In a hand shear that crops 13 mm mild steel bar, this is the fixed cutting ring, and 2,000 are needed a year. It sits in an 18 mm structural steel plate, in a 25 mm H7 bore with a recess 30 mm across and 3 mm deep on the cutting side, where a hardened blade with a 14 mm hole slides flat across it. The bore's edge at the recess's floor has a 1 mm chamfer. Each crop presses 40 kN sideways on the ring's edge, and the ring must neither stand proud of the plate nor work loose.

A bare hole in structural steel would round over at its edge, so the die is O1, turned, hardened to 58 HRC and ground. Its bore is 14 mm, the same as the blade's, and lets 13 mm bar pass with 1 mm to spare.

The body is 25.06 mm in a 25 H7 bore. Even at the top of the bore's tolerance, about 0.04 mm of interference remains, so no screw is needed. A chamfer 1 mm long leads it in.

The collar, 29.8 mm across and 3 mm thick, stops it in the recess with its face flush. It also thickens the wall at the cutting edge from 5.5 to 7.9 mm. The collar is loose in the recess by 0.1 mm a side, so only the body locates the die. A 0.6 mm radius under the collar avoids a sharp corner in hardened steel, and the chamfer on the bore's edge clears it. Of the body's 15 mm length, its lead-in and the bore's chamfer leave 13 mm to bear, so 40 kN averages 40,000/(25 × 13) = 123 MPa on the plate. The push comes at the collar's end, so the pressure peaks there; that is to be tested.

CAD program (build123d, mm):

```python
"""Rod die."""

from build123d import *

CHAMFER = 1
UPPER_T = 20
FACING = 2
FACED_T = UPPER_T - FACING
DIE_D, DIE_BORE, DIE_COLLAR, DIE_COLLAR_T, DIE_TIGHT = 25, 14, 29.8, 3, 0.06
DIE_ROOT_R = 0.6


def rim(part, d, z):
    return [e for e in part.edges().filter_by(GeomType.CIRCLE) if abs(2 * e.radius - d) + abs(e.arc_center.Z - z) < 0.01]


def turned(*profile):
    """A round piece from its half section: (diameter, z) points."""
    with BuildPart() as piece:
        with BuildSketch(Plane.XZ) as section:
            with BuildLine():
                Polyline(*[(d / 2, z) for d, z in profile], close=True)
            make_face()
        revolve(section.sketch, Axis.Z)
    return piece.part


seat, neck = DIE_D + DIE_TIGHT, FACED_T - DIE_COLLAR_T
body = turned((DIE_BORE, 0), (seat - CHAMFER, 0), (seat, CHAMFER), (seat, neck), (DIE_COLLAR, neck), (DIE_COLLAR, FACED_T), (DIE_BORE, FACED_T))
with BuildPart() as die:
    add(body)
    fillet(rim(die, seat, neck), DIE_ROOT_R)

result = die.part
```
